Job: in the ear and tail hinges of an animatronic elephant, a drive lever must slip when someone pulls too hard. This part turns with the hinge's barrel, is gripped by the lever's friction clamp, and meets the end stops.

Datum: the hinge axis, with 0° along the lever at mid-range.

- Barrel: steel, 32 mm outside diameter.
- Clamp: an M8 bolt 36 mm from the axis, with a friction washer on each face, 24 mm outside and 8.4 mm bore.
- The bolt may move up to 42° either way relative to this part.
- Fixed stops, 8 mm wide at a mean radius of 42 mm, stand at ±77° on the ears and ±82° on the tail. The joints work over ±15° and ±20°, and must stop 2° beyond.
- Slip torque up to 36 N m; stop force up to 2.4 kN.
- One part for all three hinges, 72 a year. Humid, under a rainproof skin.

The stops set the edges: 77 − 17 and 82 − 22 both give 60°, so one fan of ±60° serves ears and tail. The clamp sets the rest. An arc slot 8.4 mm wide at 36 mm radius lets the bolt travel, and its ends at ±43° leave a degree over the 42° needed. The rim lies at 36 + 12 = 48 mm, so the washers are carried to their outer edge.

It is flat and needs no machined face, so I laser-cut it from 5 mm stainless 1.4301, which is welded to the barrel with 309L filler. The bore is 32.2 mm, which slips over the barrel. A 46 mm round about it leaves a ring 6.9 mm wide on the side away from the fan. A stop presses on 8 x 5 mm of edge: 2400 / 40 = 60 MPa.

The part is painted with the barrel against damp, but the washers' track is masked, because paint would change the friction. A bare track of S235 would rust in this damp and could bond to washers that seldom move, so the lever might no longer slip at 36 N m when someone pulls. That is why the steel is stainless: the track can stay bare. The slip torque is measured on the first hinge.

The model, in CadQuery:

```python
"""Hinge sector."""

import math
import cadquery as cq

HINGES = {"Small": (12, 16, 12, 22, 24, 50, 9, 1.1), "Ear": (18, 22, 18, 26, 32, 100, 12, 1.3)}
SEAT = 0.2  # the play of a round piece in the cut hole that it is welded into
LINING = (8.4, 24, 3)
SECTOR_T = 5  # stainless 1.4301, as the washers' track stays bare
HINGE_SECTOR = (36, 43, 60)


def polar(r, angle):
    return (r * math.cos(math.radians(angle)), r * math.sin(math.radians(angle)))


def disc(d):
    return cq.Workplane("XY").circle(d / 2).extrude(SECTOR_T)


def quadrant(r, first, last):
    """The fan between two angles, with its outer corners rounded."""
    return (
        cq.Workplane("XY")
        .lineTo(*polar(r, first))
        .threePointArc(polar(r, (first + last) / 2), polar(r, last))
        .close()
        .extrude(SECTOR_T)
        .edges("|Z")
        .edges(">X")
        .fillet(2)
    )


def clamp_slot(r, first, last):
    inner, outer = r - LINING[0] / 2, r + LINING[0] / 2
    middle = (first + last) / 2
    return (
        cq.Workplane("XY")
        .moveTo(*polar(outer, first))
        .threePointArc(polar(outer, middle), polar(outer, last))
        .tangentArcPoint(polar(inner, last), relative=False)
        .threePointArc(polar(inner, middle), polar(inner, first))
        .tangentArcPoint(polar(outer, first), relative=False)
        .close()
        .extrude(SECTOR_T)
    )


(r, slot, edge), barrel = HINGE_SECTOR, HINGES["Ear"][4]

result = (
    quadrant(r + LINING[1] / 2, -edge, edge)
    .union(disc(barrel + 14))
    .cut(disc(barrel + SEAT))
    .cut(clamp_slot(r, -slot, slot))
)
```
